A label feeder has a frame with three levels. At each level one long member joins the left and right sides; the two lower ones also carry the label tables.

- Datum: the member's left end.
- The sides' inner faces are 1,520 mm apart. One M8 screw comes through each side on the member's axis and reaches 15 mm into it.
- Table arms meet its rear at 300 and 1,220 mm. A strut meets its top or underside at 760 mm. All are 50 mm square and have an M8 thread in the end.
- Each arm brings 100 N, acting 160 mm behind the member.
- Fittings held by nuts for 10 mm slots must be movable along it.
- Any piece should fit any level.
- 180 a year.

Movable fittings and 50 mm square neighbours both point to slotted profile. The member is 50 mm 6063-T6 profile with a 10 mm slot in every side, sawn to 1,520 mm, then drilled and tapped.

Both ends have an M8 thread in the core, 20 mm deep, for the 15 mm that the side screws reach. No brackets take up the corners.

Arms and strut are held by M8 screws that cross the profile. At each place a 13.5 mm hole opens the slot's lips, so the screw's head passes in and bears on the slot's floor. A 9 mm hole leads on to the neighbour's thread. The heads end up below the surface, and the slots stay usable on both sides.

Each arm twists the member by 100 x 0.16 = 16 N m, which passes to the sides through the clamped ends. All three pieces get the same holes, though the top level doesn't use them, so one drawing serves every level.

The model, in CadQuery:

```python
"""Feeder stringer."""

import cadquery as cq

SIDES = (-1, 1)
PITCH = {3: 0.5, 4: 0.7, 5: 0.8, 6: 1, 8: 1.25, 10: 1.5, 12: 1.75, 24: 3}  # ISO metric coarse
CLEAR = {3: 3.4, 4: 4.5, 5: 5.5, 6: 6.6, 8: 9, 10: 11, 12: 13.5, 24: 26}  # ISO 273 medium
PROFILE = 50
SLOT, LIP, SLOT_ROOM, SLOT_DEEP = 10.2, 4.5, 21, 15
FRAME_X0 = -1180
BAY_W = 1740
BAY_X = FRAME_X0 + BAY_W / 2
SLEDGE_XS = [BAY_X + s * 785 for s in SIDES]
STRINGER_L = SLEDGE_XS[1] - SLEDGE_XS[0] - PROFILE
TABLE_ARM_X = 460


def tapped(body, face, m, depth):
    """Blind threads, drilled three pitches deeper."""
    return body.copyWorkplane(face).cboreHole(round(m - PITCH[m], 1), m, depth, depth + 3 * PITCH[m])


def slot_outline(face):
    """A T-slot in the side x = face of a section, walked toward +y."""
    half = [(face, SLOT / 2), (face - LIP, SLOT / 2), (face - LIP, SLOT_ROOM / 2), (face - 11, SLOT_ROOM / 2), (face - SLOT_DEEP, 7)]
    return [(x, -y) for x, y in half] + half[::-1]


def square_profile(a, length):
    """A square profile with four slots and a void in each corner."""
    h = a / 2
    side = [(h, 2 - h), *slot_outline(h), (h, h - 2)]
    quarters = [(1, 0), (0, 1), (-1, 0), (0, -1)]
    outline = [(x * c - y * s, x * s + y * c) for c, s in quarters for x, y in side]
    void = h - 3 - 13.5
    spacing = h - 3 + 13.5
    return (
        cq.Workplane("YZ")
        .polyline(outline).close()
        .rarray(spacing, spacing, 2, 2).rect(void, void)
        .extrude(length)
    )


def sunk_bolts(body, face, xs):
    """Holes for M8 screws across a profile; their heads pass the lips on that side and bear on the slot's floor."""
    return body.copyWorkplane(face).pushPoints([(x, 0) for x in xs]).cboreHole(CLEAR[8], 13.5, LIP)


bar = square_profile(PROFILE, STRINGER_L)
bar = tapped(bar, cq.Workplane("ZY"), 8, 20)
bar = tapped(bar, cq.Workplane("YZ", origin=(STRINGER_L, 0, 0)), 8, 20)
bar = sunk_bolts(bar, cq.Workplane("XZ", origin=(0, -PROFILE / 2, 0)), [STRINGER_L / 2 + s * TABLE_ARM_X for s in SIDES])
bar = sunk_bolts(bar, cq.Workplane("XY", origin=(0, 0, PROFILE / 2)), [STRINGER_L / 2])

result = bar
```
